The glass lid of a cooking robot comes off its arm for washing when the user presses a button; this part joins button and catch. Measure from the lid's centre, y rearward, z up. Two fixed studs hang from the arm at x ±29, y -8. Each has an 11 mm head with a coned end, and above it a neck of 7 mm between z 62.3 and 65.5. The latch slides along y in a hollow grip, 85 mm wide inside, whose ceiling is at z 65.5. Ribs under its sides, at y -83 and -2, carry it at z 62.2. The button shows in a window 28.2 mm wide at its foot and 26.3 mm at its top, z 42.5 to 60.3, in the front face at y -113. A hand opening, 63 × 34 mm over its walls, passes through at y -83. A 5 mm spring, 14 mm long as fitted, pushes forward on the latch at y -60 with about 4 N; a fixed rib stands at y -46. Lifting the lid by hand loads each stud with about 50 N. Make 20,000 a year, for steam and grease.

Button and both hooks move together, so one flat frame can hold them all. I mould it in acetal, which slides on the grip's plastic without grease.

The frame is 3 mm thick, for grooves of 3.2 mm in the studs. Its opening of 70 × 41 mm goes round the hand opening and still clears it when pressed.

Each hook lies behind a neck and overlaps the head by 2 mm. With 0.5 mm bevelled off its lower edge, that leaves 7.8 mm² of contact, so 50 N gives about 6 MPa. A travel of 2.6 mm frees the heads with 0.6 mm to spare, and two prongs beside the spring then meet the rib.

A 1 mm bevel on each hook's upper edge lets the stud's cone push the latch aside, so the lid goes on without pressing the button. Each hook's lower front edge has a bevel too, of 0.5 mm, on which the spring lifts it over the head. The latch lies on its ribs at z 62.2 and the heads reach up to z 62.3, so a square edge would catch on its head by 0.1 mm and the lid could fall.

The button is 26 mm wide, hollow from below, and stands 1 mm proud of the grip so that a finger finds it.

CAD program (CadQuery, mm):

```python
"""Lid latch. A frame round the loop's opening, with the button in front and a hook behind each stud; only the button shows."""

import cadquery as cq

WALL = 2.5
DRAFT = 1
NOSE_SCREWS = [(-29, -8), (29, -8)]
LOOP_Y = -113
LOOP_Z = 40
BUTTON_W, BUTTON_Z, BUTTON_PROUD = 26, 60, 1
STUD_NECK_D = 7
LATCH_Z = 62.4
LATCH_T = 3
LATCH_TRAVEL = 2.6
LATCH_SPRING_D = 5
LATCH_SPRING_L = 14
LATCH_SPRING_Y = -60


def rounded(w, d, r):
    return cq.Sketch().rect(w, d).vertices().fillet(r)


def across(corners, x0, x1):
    """An outline (y, z) carried along x."""
    return cq.Workplane("YZ", origin=(x0, 0, 0)).polyline(corners).close().extrude(x1 - x0)


def button_pocket():
    y0, y1 = LOOP_Y - BUTTON_PROUD + 2.2, LOOP_Y + 5.8
    z0, z1 = LOOP_Z + WALL + 0.3, BUTTON_Z - 2
    return (
        cq.Workplane("XY", origin=(0, (y0 + y1) / 2, z0))
        .placeSketch(rounded(BUTTON_W - 4.4, y1 - y0, 0.5))
        .extrude(z1 - z0, taper=DRAFT)
    )


top, front, hook = LATCH_Z + LATCH_T, LOOP_Y + 4.4, NOSE_SCREWS[0][1] + STUD_NECK_D / 2
bar, fork, stop = 3.6, LATCH_SPRING_D / 2 + 0.3, LATCH_SPRING_Y + LATCH_SPRING_L - LATCH_TRAVEL
side = [(40, front, 17), (40, hook + 6, 2), (22, hook + 6, 1), (22, hook), (35, hook), (35, LATCH_SPRING_Y + 1, 2), (6.5, LATCH_SPRING_Y + 1, 1), (6.5, stop), (fork, stop), (fork, LATCH_SPRING_Y)]
corners = side + [(-x, *rest) for x, *rest in side[::-1]]

latch = cq.Workplane("XY", origin=(0, 0, LATCH_Z)).polyline([c[:2] for c in corners]).close().extrude(LATCH_T)
for x, y, *radius in corners:
    if radius:
        corner = cq.selectors.NearestToPointSelector((x, y, LATCH_Z + LATCH_T / 2))
        latch = latch.edges("|Z").edges(corner).fillet(radius[0])

y0, y1 = front + bar, LATCH_SPRING_Y - 4
opening = (
    cq.Workplane("XY", origin=(0, (y0 + y1) / 2, LATCH_Z))
    .placeSketch(rounded(70, y1 - y0, 12))
    .extrude(LATCH_T)
)
latch = latch.cut(opening)
latch = latch.cut(across([(hook, top - 1), (hook + 1, top), (hook, top)], -35, 35))  # the studs' cones push it aside as the lid goes on
latch = latch.cut(across([(hook, LATCH_Z + 0.5), (hook + 0.5, LATCH_Z), (hook, LATCH_Z)], -35, 35))  # and here the spring lifts the hooks over the studs' heads

# the button narrows downwards from BUTTON_Z
y0, y1 = LOOP_Y - BUTTON_PROUD, front + bar
button = (
    cq.Workplane(cq.Plane(origin=(0, (y0 + y1) / 2, BUTTON_Z), xDir=(1, 0, 0), normal=(0, 0, -1)))
    .placeSketch(rounded(BUTTON_W, y1 - y0, 1.2))
    .extrude(BUTTON_Z - (LOOP_Z + WALL + 0.3), taper=DRAFT)
)
neck = (
    cq.Workplane("XY", origin=(0, front + bar / 2, BUTTON_Z))
    .rect(BUTTON_W, bar)
    .extrude(LATCH_Z - BUTTON_Z)
)
latch = latch.union(neck).union(button).cut(button_pocket())

result = latch
```
